- Plain bearing for the main shaft of a motorised transfer switch. The shaft passes through four steel plates and needs one bearing in each.
- Plate: 2.66 mm thick, with a reamed hole of 20.00 mm.
- Shaft: 15.95 mm in diameter.
- At one plate a circlip, 19.6 mm across, locates the shaft endways. Its face stands 1.75 mm from the plate, and the bearing must give it a face to run against with 0.25 mm of play.
- Motion: half a turn at about 126°/s for each changeover, 5,000 changeovers in all.
- Radial load in a motor jam: 90 N m on a drive pin at 21.8 mm gives 4.1 kN, of which the nearer bearing takes 65%, or 2.7 kN. At the working peak of 37 N m it is 1.1 kN.
- Cabinet air reaches 50 °C, and nobody oils the bearing in service.
- Quantity: 6,000 a year.

The motion is slow and short: 5,000 half turns on a 16 mm shaft add up to about 126 m of sliding. A sintered bronze bush, which holds oil in its pores, is enough for that, and pressing and sizing give its bores without machining.

The plate offers only 2.66 mm of length. A flange 1.5 mm high lengthens the bearing to 4.16 mm, so the jam load presses with 2,700 / (16 x 4.16) = 41 N/mm², and the working peak with 17. The flange is 24 mm across, wider than the circlip, and its face leaves the 0.25 mm of end play.

The barrel is 20.04 mm in diameter, a press fit in the 20 mm hole. Pressing in closes the bore by about 0.04 mm, so it is made 16.05 mm. That leaves about 0.06 mm of play on the shaft.

A 0.3 mm lead-in starts the barrel in its hole. It ends in a land 0.15 mm wide, because a sharp edge there would need a feather edge on the punch.

CAD program (FreeCAD, mm):

```python
"""Main bush."""

import FreeCAD as App
import Part
from FreeCAD import Vector


PLATE = 2.66
PRESS = 0.02
SHAFT_D = 16
CLOSE_IN = 0.05  # a bush's bore loses 0.04 of this as it is pressed in
MAIN_BUSH = dict(bore=SHAFT_D + CLOSE_IN, seat=20, flange=24, height=1.5)
BUSH_LEAD, BUSH_LAND = 0.3, 0.15


def bush(hole, seat, collar, height):
    """Its flange stands on z = 0."""
    r, step = seat / 2 + PRESS, BUSH_LEAD - PLATE
    # the lead-in ends in a land, which spares the punch a feather edge
    points = [
        (hole / 2, -PLATE),
        (r - BUSH_LAND - BUSH_LEAD, -PLATE),
        (r - BUSH_LAND, step),
        (r, step),
        (r, 0),
        (collar / 2, 0),
        (collar / 2, height),
        (hole / 2, height),
    ]
    profile = Part.makePolygon([Vector(x, 0, z) for x, z in points + points[:1]])
    return Part.Face(profile).revolve(Vector(0, 0, 0), Vector(0, 0, 1), 360)


result = bush(*MAIN_BUSH.values())
Part.show(result)
```
